- Holds the battery down on the floor plate of a small robot that children carry, tip over and knock.
- Datum: the plate's upper face, under the battery's middle.
- Battery: 28 (x) x 58 (y) x 14 mm, 46 g, with a soft skin. It lies on a 2 mm mat, so its top is at 16.
- Two M3 studs at x ±24.5, y 0, standing 6.8 mm up; lock nuts 5.5 across flats and 4 high.
- Rubber stops already hold the battery in y. This part holds it in x and z.
- Foam tape, 25 wide and 3 thick, goes between the two and should be squeezed by 0.5 to 0.8 mm.
- The battery's leads leave its top between y 13 and 27.
- Force in a knock of 20 g: 9 N.
- 3,000 a year; the battery must be replaceable.

A soft battery wants an even, light grip, so the clamp is a hat of folded sheet with foam inside, and the foam does the pressing. I cut it from 1.5 mm 5052 aluminium by laser, fold it four times and powder-coat it.

Inside it is 33 mm wide and 18.2 high. The 3 mm foam is then squeezed to 2.5 beside the battery and 2.2 above it.

It is 20 mm wide in y, narrower than the tape, so only foam comes near the leads. The 9 N at mid-span bend the top with about 9 × 36 / 4 = 81 N mm, or 11 MPa, far below what the sheet can take.

The feet reach out to x ±29.5, with 3.4 mm holes over the studs. A nut there clears the fold by almost 2 mm. With two nuts off, the clamp lifts away and the battery is free.

CAD program (build123d, mm):

```python
"""Battery clamp."""

import math
from functools import cache
from build123d import *

T = 1.5
BEND_R = 1.5
M3_CLEAR = 3.4
BATTERY = (28, 58, 14)
MAT_T = 2
FOAM_TOP = 2.2
FOAM_SIDE = 2.5
BATTERY_TOP = MAT_T + BATTERY[2]
CLAMP_W = 20
CLAMP_SPAN = BATTERY[0] + 2 * FOAM_SIDE
CLAMP_STUD_X = 24.5
CLAMP_FOOT = 5


def post(d, z0, z1, spots=((0, 0),), mode=Mode.ADD, draft=0):
    """Round bosses or holes, d across at z0 and tapering towards z1."""
    far = d / 2 - abs(z1 - z0) * math.tan(math.radians(draft))
    low, high = (d / 2, far) if z1 > z0 else (far, d / 2)
    for x, y in spots:
        at = Plane((x, y, min(z0, z1)))
        add(Solid.make_cone(low, high, abs(z1 - z0), at) if draft else Solid.make_cylinder(d / 2, abs(z1 - z0), at), mode=mode)


CLAMP_H = BATTERY_TOP + FOAM_TOP


@cache
def make_battery_clamp():
    """A hat of sheet that presses the battery on to its mat through a foam liner; two rubber stops hold it lengthwise."""
    leg, toe = CLAMP_SPAN / 2, CLAMP_STUD_X + CLAMP_FOOT
    with BuildPart() as clamp:
        with BuildSketch(Plane.XZ) as section:
            Polygon((0, CLAMP_H), (leg, CLAMP_H), (leg, 0), (toe, 0), (toe, T), (leg + T, T), (leg + T, CLAMP_H + T), (0, CLAMP_H + T), align=None)
            for corners, radius in ((((leg, CLAMP_H), (leg + T, T)), BEND_R), (((leg, 0), (leg + T, CLAMP_H + T)), BEND_R + T)):
                fillet([section.vertices().sort_by_distance(corner)[0] for corner in corners], radius)
            mirror(about=Plane.YZ)
        extrude(amount=CLAMP_W / 2, both=True)
        post(M3_CLEAR, 0, T, [(-CLAMP_STUD_X, 0), (CLAMP_STUD_X, 0)], Mode.SUBTRACT)
    return clamp.part


result = make_battery_clamp()
```
